Two of these carry a canopy with camera and lamps that juts out from a tower, one along each side. Taking the canopy's front edge as zero, the tower's post is 40 mm square and centred 665 mm back; it ends under the piece and is cut to suit. It stands against the tower's side sheet, 1.2 mm further out than the piece, which lies inside the roof's folded edge. A cross beam with the camera meets its inner face, centred at 350 mm. The room runs from 50 mm, where the canopy's rounded corner ends, to 830 mm, and is 102 mm high under the roof sheet. Each side bears about 100 N of canopy weight, centred some 320 mm ahead of the post, and now and then a 200 N push of a hand near the front. All joints are welded. Camera sag matters more than strength. Make 240 a year.

This is a cantilever with welded neighbours, so a plain square tube is enough: S235, 40 x 40 x 2 mm, sawn square. The width matches the post, so the joint is welded along its front, rear and inner edges; the side sheet shuts off the outer one.

It is 740 mm long, from 75 to 815 mm. The overhang ahead of the post's front face, at 645 mm, is therefore 570 mm.

The section has a second moment of about 69,000 mm⁴. Canopy weight and hand push give 100 x 320 + 200 x 570 = 146,000 Nmm at the post, or 146,000 / 3470 = 42 MPa. The post's front and rear seams, 40 mm apart, take 146,000 / 40 = 3650 N each. Over 30 mm of a 2 mm fillet, 1.4 mm thick at the throat, that is 87 MPa, which they bear. Under the canopy's weight alone, and counted from a rigid post, it sinks 100 x 320³ / (3 x 210,000 x 69,000) = 0.08 mm at the load's centre. That is constant, so it doesn't disturb a calibrated camera.

The wash drains from the open ends before painting, and a little through a 5 mm hole at mid-length in the lower face, which a lamp tray mostly covers.

The model, in OpenSCAD:

```openscad
// Canopy arm, drawn about its own middle: x runs to the rear and z up. ARM_Y counts from the machine's front, 65 mm ahead of the canopy's front edge.

$fn = 96;

SPAR = 40;
SPAR_WALL = 2;
ARM_Y = [140, 880];
eps = 0.01;

module rounded_square(size, radius) {
    offset(r = radius)
        square(size - 2 * radius, center = true);
}

// Square tube along x, about its middle.
module tube(size, wall, length) {
    rotate([90, 0, 90])
        linear_extrude(height = length, center = true)
            difference() {
                rounded_square(size, 2 * wall);
                rounded_square(size - 2 * wall, wall);
            }
}

size = SPAR;
wall = SPAR_WALL;
length = ARM_Y[1] - ARM_Y[0];

difference() {
    tube(size, wall, length);
    translate([0, 0, -size / 2 - eps])
        cylinder(d = 5, h = wall + 2 * eps);
}
```
